- Job: make electrical contact between the top of a fan module's steel shell and the roof of its bay.
- The shell's top is bare zinc. It is flat for 9.6 mm front to back and about 38 mm across, except for two 2 mm pits, 16.8 either side of centre.
- The roof lies 0.7 mm above the top, and slides over this part from the rear each time the module goes in.
- It must stay put through many swaps and push only lightly on the roof.
- Indoors, dry; no liquid to seal.
- One a module, 60,000 a year.

Sheet-metal fingers would catch on the roof's edge in a gap this small. A soft profile slides under it, so I use foam wrapped in nickel-copper fabric, on conductive adhesive.

The section is a low D, 5 wide and 1.1 high. In the 0.7 gap it is squeezed by 0.4 / 1.1 = 36%, enough to keep touching when the gap varies a little. Its long edges are only 0.2 high, well below the roof, so the roof's edge meets the curve and presses it down instead of peeling it off.

The 24 mm length ends 12 either side of centre and stays clear of the pits. It is sawn from a continuous profile, so the section is the same all along and the ends are square. The shell's top stays open for about 7 mm beyond each end.

The model, in CadQuery:

```python
"""Gasket. Foam in nickel-copper fabric on conductive adhesive, as one profile"""

import cadquery as cq

GASKET_L = 24
GASKET_W = 5
GASKET_H = 1.1
GASKET_FOOT = 0.2

result = (
    cq.Workplane("YZ")
    .moveTo(-GASKET_W / 2, GASKET_FOOT)
    .lineTo(-GASKET_W / 2, 0)
    .lineTo(GASKET_W / 2, 0)
    .lineTo(GASKET_W / 2, GASKET_FOOT)
    .threePointArc((0, GASKET_H), (-GASKET_W / 2, GASKET_FOOT))
    .close()
    .extrude(GASKET_L / 2, both=True)
)
```
